Fingers, bare or gloved, turn this nut to drive the jaw of a small tubing clamp along a fixed screw. The whole clamp hangs on soft tubing, so weight counts.

- Screw: M6 x 1, right hand, steel, with rolled crests.
- Jaw seat: flat zinc-plated steel, square to the screw axis, with a 6.2 mm hole around the screw. The seat's nearest edge is 5.95 mm from the axis; on one side it curves away from 2.8 mm outwards.
- The nut only pushes, and turns against the seat under load.
- Thrust: 95 N in normal use, for at most 200 N mm at the fingers; about 370 N at a hard 450 N mm twist. Oiled friction is 0.15.
- Room: 20 mm across, 20 mm long. Mass: 10 g at most.
- It is spun off by hand for cleaning and must start easily again.
- -80 to 200 °C, water and ethanol.
- Quantity: 20,000 a year.

Ten grams rules out steel at a size that fingers can grip: 16 mm across and 17 mm long would weigh about 21 g. In aluminium 6061-T6 it is about 7 g, and it stands the oven without a plastic grip. Long spells at 200 °C overage the T6 temper and bring its yield strength from about 275 down to about 100 MPa, but 370 N on the 29 mm² of the collar's face is only 13 MPa, and the thread bears less.

It is turned from 16 mm bar, with thread and thrust face cut in one chucking, so they stay square to each other. At 8 mm radius, 200 N mm asks for 25 N at the rim. A raised diamond knurl, 0.3 mm high and about 1 mm in pitch, gives gloves a hold. Chamfers end it at both edges.

Only a 9 mm collar, standing 0.3 mm proud, touches the seat. It stays inside the seat's nearest edge and rubs at 4.5 mm radius at most, where a plain end face would reach 7 mm and cost more torque. Both thread mouths are countersunk to 6.6 mm, so the nut starts easily after cleaning.

The model, in CadQuery:

```python
"""Nut."""

from math import pi
import cadquery as cq

THREAD = 6
NUT_D, NUT_LENGTH = 16, 17
NUT_CHAMFER = 1
COLLAR_D, COLLAR = 9, 0.3  # takes the thrust near the screw and keeps the rim off the seat
KNURL_LENGTH = NUT_LENGTH - COLLAR
COUNTERSINK = 6.6
KNURL_TEETH, KNURL_ROWS, KNURL_DEPTH = 48, 16, 0.3  # DIN 82 RGE 1.0
KNURL_FILL = 0.94  # a tooth's share of the pitch
KNURL_SINK = 0.02  # of a tooth's foot into the core

root, edge = NUT_D / 2 - KNURL_DEPTH, NUT_CHAMFER - KNURL_DEPTH
rise = (KNURL_LENGTH - 2 * edge) / (KNURL_ROWS + 1)
across, along = KNURL_FILL * pi * root / KNURL_TEETH, KNURL_FILL * rise

foot_x = root - KNURL_SINK
foot = [(foot_x, across, 0), (foot_x, 0, along), (foot_x, -across, 0), (foot_x, 0, -along)]
tip = (NUT_D / 2, 0, 0)
outlines = [foot] + [[foot[i - 1], foot[i], tip] for i in range(4)]
faces = [cq.Face.makeFromWires(cq.Wire.makePolygon(points, close=True)) for points in outlines]
tooth = cq.Solid.makeSolid(cq.Shell.makeShell(faces))

nut = (
    cq.Workplane("XZ")
    .polyline(
        [
            (0, 0),
            (root - edge, 0),
            (root, edge),
            (root, KNURL_LENGTH - edge),
            (root - edge, KNURL_LENGTH),
            (COLLAR_D / 2 + COLLAR, KNURL_LENGTH),
            (COLLAR_D / 2, NUT_LENGTH),
            (0, NUT_LENGTH),
        ]
    )
    .close()
    .revolve(360, (0, 0), (0, 1))
    .faces(">Z")
    .workplane()
    .cskHole(THREAD, COUNTERSINK, 90)
    .faces("<Z")
    .workplane()
    .cskHole(THREAD, COUNTERSINK, 90)
)

# Knurl: each row is turned by half a tooth
knurl = cq.Compound.makeCompound(
    [
        tooth.moved(cq.Location((0, 0, edge + row * rise), (0, 0, 1), (row + 2 * i) * 180 / KNURL_TEETH))
        for row in range(1, KNURL_ROWS + 1)
        for i in range(KNURL_TEETH)
    ]
)

result = nut.union(knurl)
```
